Steel wheels carry a 640 kg hoist carriage along two hollow beams. Each beam needs a track on its top.

- Datum: the beam's end, and the middle of its 80 mm wide top. The top has 10 mm corner radii and a 5 mm wall.
- Wheels: 160 mm tread diameter. On one beam they are plain and 36 mm wide. On the other they have flanges 32 mm apart, which reach 6 mm below the tread.
- Wheel centres travel from 550 to 3920 mm from the datum.
- Buffer brackets stand on the beam, with their inner faces 300 and 4418 mm from the datum.
- Load: up to 3.5 kN a wheel when the hoist brakes; speed up to 0.6 m/s.
- The same part must suit both beams. Glass dust is present.

Bright flat bar, 30 × 20 mm, is straight and smooth enough to run on as it comes, so the only operation is sawing to length. It is S235, which welds readily to the beam.

The 30 mm width leaves 1 mm on each side between the flanges, and the plain wheels overlap it by 3 mm each side. The 20 mm height keeps the flanges 14 mm clear of the beam, which leaves room for stitch welds along the foot.

Contact pressure under a 3.5 kN wheel is 0.418 × √(3500 × 210,000 / (30 × 80)) = 231 MPa, which is low for steel on steel. The pressure alone does not call for hardened rail; wear in the glass dust has to be watched.

At 4118 mm the bar fills the space between the buffer brackets, so there is track well beyond the last wheel position at both ends. It is left bright, not painted, as wheels would strip paint from the tread.

The part in CadQuery (millimetres):

```python
"""Rail, drawn along z with its foot at y = -10; its end at z = 0 lies 300 mm from the beam's end.

RAIL_X counts from a point 80 mm outside the beam's end, so 380 and 4498 are 300 and 4418 from the datum.
"""

import cadquery as cq

RAIL, RAIL_X = (30, 20), (380, 4498)

length = RAIL_X[1] - RAIL_X[0]

result = cq.Workplane("XY").rect(*RAIL).extrude(length)
```
